Where the rover's mast meets its foot plate, the corner needs bracing. Please design the brace; there are four on the one mast we build a year.

The mast is a tube 70 mm across with a 4 mm wall, welded square to a round plate 164 across and 8 thick. Both are weldable aluminium. The braces stand radially at 30°, 150°, 210° and 330°. Six countersunk M8 screws, with heads 18 mm across, lie on a 140 mm circle at 0°, 60° and so on, and a key must reach them from above. The tube is clear for 120 mm above the plate.

A jolt of the camera head bends the mast at its foot with 216 N·m, in any direction.

A triangle in the corner carries the tube's bending out to the plate with the least metal. I cut it by laser from 6 mm 6061-T6 plate, the same alloy family as its neighbours, so it welds to both.

It is 45 mm along the plate and 68 mm up the tube. The foot ends 2 mm inside the plate's edge, which leaves a ledge for the weld. The two tips are cut off 4 mm wide, because a sharp point would melt away under the torch. The inner corner is cut off too, 8 mm along each edge. Left square, it would ride on the weld bead between tube and plate, which covers about 5 mm of each, and the brace would stand that far off one of them.

The worst push is toward 60°, or its mirror image on the other sides: two braces then stand on the neutral line and have no lever, and the other two stand 60° off it. With the inner corner off, the foot is 37 mm long. If these two took the whole moment, each would carry 216 / (2 × 0.053) = 2.0 kN, or 9 MPa over its foot. The slim plate also stays more than 20 mm clear of the nearest screw head, so the key gets in.

The part in CadQuery (millimetres):

```python
"""Foot gusset."""

import cadquery as cq

MAST_D = 70
MAST_FOOT = 164
GUSSET_H = 68
GUSSET_T = 6
BEAD_ROOM = 8  # cut off the inner corner, clear of the weld between tube and plate

reach = (MAST_FOOT - MAST_D) / 2 - 2
height = GUSSET_H

rib = (
    cq.Workplane("XZ")
    .polyline([(BEAD_ROOM, 0), (reach, 0), (reach, 4), (4, height), (0, height), (0, BEAD_ROOM)])
    .close()
    .extrude(GUSSET_T / 2, both=True)
)

result = rib
```
